- Seals the joint between the lower and the upper half of a fog chamber.
- Both halves: formed HDPE, mouth 184 × 204 with corners R25, flange 234 × 250 with corners R10. The datum is the middle of the mouth.
- Eight M4 screws at x ±108, y ±33 and ±99. Each passes a steel spacer, 8 diameter and 2 long, which sets the gap between the flanges.
- Formed flanges are not quite flat.
- Inside: disinfectant fog at almost no pressure, with liquid running down the walls. Outside: electrics further forward.
- The joint is opened for service and closed again.
- 150 a year.

Formed flanges wander, and the screws may not pull hard on HDPE, so the seal has to be soft and thick. Closed-cell EPDM foam takes up the unevenness, doesn't soak up liquid and stands the disinfectant.

It is 3 mm thick. The 2 mm spacers let the screws squeeze it by a third and no more, so it is pressed equally each time the chamber is closed. The holes are 8.5 mm, so the spacers drop in freely.

The outline follows the flange. The opening is 188 × 208 mm, 2 mm back from the mouth all round, so that squeezed foam doesn't bulge into the chamber and hold drops. Between a screw hole and the opening 9.75 mm of foam remain, which keeps liquid from the screws. It is laser cut from sheet, with no tool.

The part in build123d (millimetres):

```python
"""Chamber gasket. Closed-cell foam; spacers in its holes let the screws squeeze it by a third."""

from build123d import *

SIDES = (-1, 1)
CHAMBER = (184, 204, 82)
CHAMBER_FLANGE = (234, 250)
RAIL_X = 108
RAIL_PITCH = 66
CHAMBER_SCREWS = [(s * RAIL_X, (k - 1.5) * RAIL_PITCH) for s in SIDES for k in range(4)]


def rounded(w, h, r, at=(0, 0)):
    with BuildSketch(mode=Mode.PRIVATE) as face, Locations(at):
        RectangleRounded(w, h, r)
    return face.sketch


def chamber_flange():
    return rounded(*CHAMBER_FLANGE, 10)


with BuildPart() as gasket:
    with BuildSketch():
        add(chamber_flange())
        RectangleRounded(CHAMBER[0] + 4, CHAMBER[1] + 4, 27, mode=Mode.SUBTRACT)
        with Locations(*CHAMBER_SCREWS):
            Circle(8.5 / 2, mode=Mode.SUBTRACT)
    extrude(amount=3)

result = gasket.part
```
